Please design the gear on the axle of a small robot car, driven by a single-start nylon worm at 42:1. The worm is module 0.5 with a 20 degree pressure angle, 5 mm pitch diameter and a thread 0.6 mm high above it, 0.08 mm thinner than nominal. Its shaft is 13 mm from the axle, at right angles. The centres may stray by 0.25 mm and nobody will adjust them; the axle can float 0.15 mm in its bearings.

Measure along the axle from the middle of the teeth. On the wheel side a steel collar, 3.2 mm in diameter, has its face at 2.1 mm, and the gear is pressed against it. From 0.4 to 2.6 mm behind that face the 2 mm axle is knurled to 2.08 mm. On the other side a bearing block begins at 8.8 mm.

The teeth pass through a slot 4 mm wide, centred on them, and the floor is 12.5 mm below the axle. It runs dry and must hold 0.06 N m. 100,000 a year.

Running dry against nylon calls for acetal, and the volume for injection moulding. Module 0.5 with 42 teeth gives a 21 mm pitch diameter and 22 mm over the tips, 1.5 mm off the floor. The teeth are straight and 2 mm wide, so the slot leaves 1 mm at each side.

Each tooth, like the worm's thread, is 0.08 mm thinner than nominal, and the gaps are cut 0.2 mm deeper than the worm's thread needs. Together they let the centres come about 0.1 mm closer without binding, and the axle's float takes the rest. At 0.06 N m a tooth takes 60 / 10.5 = 5.7 N, about 21 MPa at its root if the whole width bears. The worm's slanting thread touches it about 0.7 mm to one side of the middle, which loads one end of the root more, so that needs a test.

The web is 1.5 mm thick. A 5 mm hub reaches the collar, and hub and web grip the knurl with a 1.98 mm bore. An idle 10-tooth pinion stands on the other face; its bore is 2.1 mm, so its thin wall bears no press.

The model, in build123d:

```python
"""Gear. The teeth are centred on z = 0, the hub points to -z and the pinion to +z."""

from math import acos, cos, degrees, pi, radians, sin, tan
from build123d import *

MODULE = 0.5
PRESSURE_ANGLE = 20
ADDENDUM = MODULE
WORM_ADDENDUM = 1.2 * MODULE  # a long thread keeps the contact ratio over 1.2 with the centres 0.4 too wide
TIP_CLEARANCE = 0.2
THINNING = 0.08  # off each tooth and off the worm's thread, whose slant in the straight teeth leaves 0.08 of backlash
GEAR_TEETH = 42
GEAR_W = 2
GEAR_RIM_D = 17
GEAR_WEB_T = 1.5
GEAR_HUB_D = 5
PINION_TEETH = 10  # idle pinion on the gear's inner face
PINION_W = 4
PINION_DEDENDUM = 1.2 * MODULE
PINION_BORE_D = 2.1  # clear of the axle, so that the pinion's thin wall bears no press
ROOT_R = 0.15
COLLAR_L = 0.8
KNURL_D = 2.08  # over the crests of the axle's knurl
PRESS_BORE_D = KNURL_D - 0.1  # wheel, gear and worm: 0.1 tight on the crests, 0.02 on the plain wire
LEAD_IN = 0.3
DRAFT = 1
END_PLAY = 0.6  # left between the collar and the wheel's hub when the wheel is pressed home
SLEEVE_L = 5.4
SLEEVE_YS = (26.5, 6.5)
SPACER_L = 2.5
DRIVE_Y = 18  # gears, worms and motors
AXLE_SPACER_Y = SLEEVE_YS[0] - SLEEVE_L / 2 - END_PLAY / 3
COLLAR_Y = AXLE_SPACER_Y - SPACER_L - END_PLAY / 3  # its outer face
GEAR_HUB_L = COLLAR_Y - COLLAR_L - DRIVE_Y - GEAR_W / 2
ON_BASE = (Align.CENTER, Align.CENTER, Align.MIN)


def polar(radius, angle):
    return radius * cos(radians(angle)), radius * sin(radians(angle))


def involute_teeth(teeth, dedendum):
    """The outline of a spur gear, with one tooth on +x."""
    pitch_r = MODULE * teeth / 2
    base_r = pitch_r * cos(radians(PRESSURE_ANGLE))
    root_r, tip_r = pitch_r - dedendum, pitch_r + ADDENDUM
    foot_r = root_r + ROOT_R
    start_r = max(foot_r, base_r)

    def involute(r):
        angle = acos(base_r / r)
        return tan(angle) - angle

    def half(r):
        return degrees((pi * MODULE / 2 - THINNING) / (2 * pitch_r) + involute(pitch_r) - involute(r))

    with BuildSketch() as outline:
        with BuildLine():
            for tooth in range(teeth):
                middle, following = 360 * tooth / teeth, 360 * (tooth + 1) / teeth
                for way in (-1, 1):
                    ThreePointArc(*[polar(r, middle + way * half(r)) for r in (start_r, pitch_r, tip_r)])
                    if foot_r < start_r:
                        Line(*[polar(r, middle + way * half(start_r)) for r in (foot_r, start_r)])
                Line(polar(tip_r, middle - half(tip_r)), polar(tip_r, middle + half(tip_r)))
                ThreePointArc(polar(foot_r, middle + half(start_r)), polar(root_r, (middle + following) / 2), polar(foot_r, following - half(start_r)))
        make_face()
    return outline.sketch


def bore_mouths(part, diameter):
    """The round edges of a bore along z, lowest first."""
    return part.edges().filter_by(GeomType.CIRCLE).filter_by(lambda e: abs(e.radius - diameter / 2) < 0.001).sort_by(Axis.Z)


with BuildPart() as gear:
    extrude(involute_teeth(GEAR_TEETH, WORM_ADDENDUM + TIP_CLEARANCE), GEAR_W / 2, both=True)
    for way in (-1, 1):
        with BuildSketch(Plane.XY.offset(way * GEAR_W / 2)):
            Circle(GEAR_RIM_D / 2)
        extrude(amount=-way * (GEAR_W - GEAR_WEB_T) / 2, taper=10, mode=Mode.SUBTRACT)
    with BuildSketch(Plane.XY.offset(-GEAR_WEB_T / 2)):
        Circle(GEAR_HUB_D / 2)
    extrude(amount=-(GEAR_HUB_L + (GEAR_W - GEAR_WEB_T) / 2), taper=DRAFT)
    fillet(gear.edges().filter_by(GeomType.CIRCLE).filter_by(lambda e: abs(abs(e.center().Z) - GEAR_WEB_T / 2) < 0.001), ROOT_R)
    extrude(involute_teeth(PINION_TEETH, PINION_DEDENDUM), GEAR_W / 2 + PINION_W)
    Hole(PRESS_BORE_D / 2)
    chamfer(bore_mouths(gear, PRESS_BORE_D)[0], LEAD_IN)
    with Locations((0, 0, GEAR_WEB_T / 2)):
        Cylinder(PINION_BORE_D / 2, GEAR_W + PINION_W, align=ON_BASE, mode=Mode.SUBTRACT)

result = gear.part
```
